Seal the long side joint of a two-part metal case against 10 GHz leakage. One side is described; the part also serves the other side turned over, so 100,000 a year.

Datum: x from the case's middle, y from its front. The lower half will have a groove 0.8 mm deep along whatever path you choose; the upper half is flat and closes metal to metal. Start behind a screw at (6.6, 12.8), thread 1.6 mm, and run to y 65.5.

Keep clear of a latch pocket that comes in to x 7.8 between y 19.9 and 30.4, and of a circuit board whose edge runs from (6.4, 31) to (7.2, 33) and then straight back. The case's outer side is at x 9.175. The lower half is hollow inboard of x 6.2 from y 15.8 to 33. Case temperature 0 to 70 °C. Screws are few, so closing force must stay low.

The path has to change sides: inboard of the latch pocket, then outboard of the board. It runs at x 6.7 from y 14.4 to 30.2, crosses to x 8.05 by y 33.2 and goes straight back to y 65.5, with rounded bends.

Conductive silicone bridges the joint electrically and stays elastic over the temperature range. The section is 0.6 mm wide and 1.0 mm high, so the 0.8 mm groove squeezes it 20%. A narrow section keeps the closing force low. Rubber hardly loses volume, so the groove must be wider than the gasket: at 0.9 mm it is 0.6 / 0.72 = 83% full. At x 6.7 that groove reaches in to x 6.25, which would leave a wall of only 0.05 mm beside the hollow. From y 15.8 to 31.6 it must therefore be a rebate, open inboard; the gasket, squeezed to 0.75 mm wide, still lies wholly on its ledge.

The section is plain and symmetrical top to bottom, so the same piece turned over fits the other side. One compression mould makes both.

CAD program (FreeCAD, mm):

```python
"""EMI gasket."""

import math

import FreeCAD as App
import Part
from FreeCAD import Vector

CHAMBER_END = 65.5
GASKET_W = 0.6
GASKET_H = 1
GASKET_X0 = 6.7
GASKET_X1 = 8.05
GASKET_PATH = [(GASKET_X0, 14.4), (GASKET_X0, 30.2), (GASKET_X1, 33.2), (GASKET_X1, CHAMBER_END)]  # from the front screw, inside the latch pocket, then outside the board
BEND_R = 0.5

start, bend0, bend1, end = GASKET_PATH
half_w = GASKET_W / 2
bend_angle = math.atan2(bend1[0] - bend0[0], bend1[1] - bend0[1])
miter = half_w * math.tan(bend_angle / 2)

# corners of the strip at its two bends
left0 = (bend0[0] - half_w, bend0[1] + miter)
right0 = (bend0[0] + half_w, bend0[1] - miter)
left1 = (bend1[0] - half_w, bend1[1] + miter)
right1 = (bend1[0] + half_w, bend1[1] - miter)


def corner(shape, point):
    """The upright edge at a corner of the strip."""
    middle = Vector(point[0], point[1], 0)
    return min(shape.Edges, key=lambda edge: edge.CenterOfMass.distanceToPoint(middle))


outline = [
    (start[0] - half_w, start[1]),
    left0,
    left1,
    (end[0] - half_w, end[1]),
    (end[0] + half_w, end[1]),
    right1,
    right0,
    (start[0] + half_w, start[1]),
]
points = [Vector(x, y, -GASKET_H / 2) for x, y in outline]
gasket = Part.Face(Part.makePolygon(points + points[:1])).extrude(Vector(0, 0, GASKET_H))

# inside and outside of the bends
gasket = gasket.makeFillet(BEND_R, [corner(gasket, right0), corner(gasket, left1)])
gasket = gasket.makeFillet(BEND_R + GASKET_W, [corner(gasket, left0), corner(gasket, right1)])

result = gasket
Part.show(result)
```
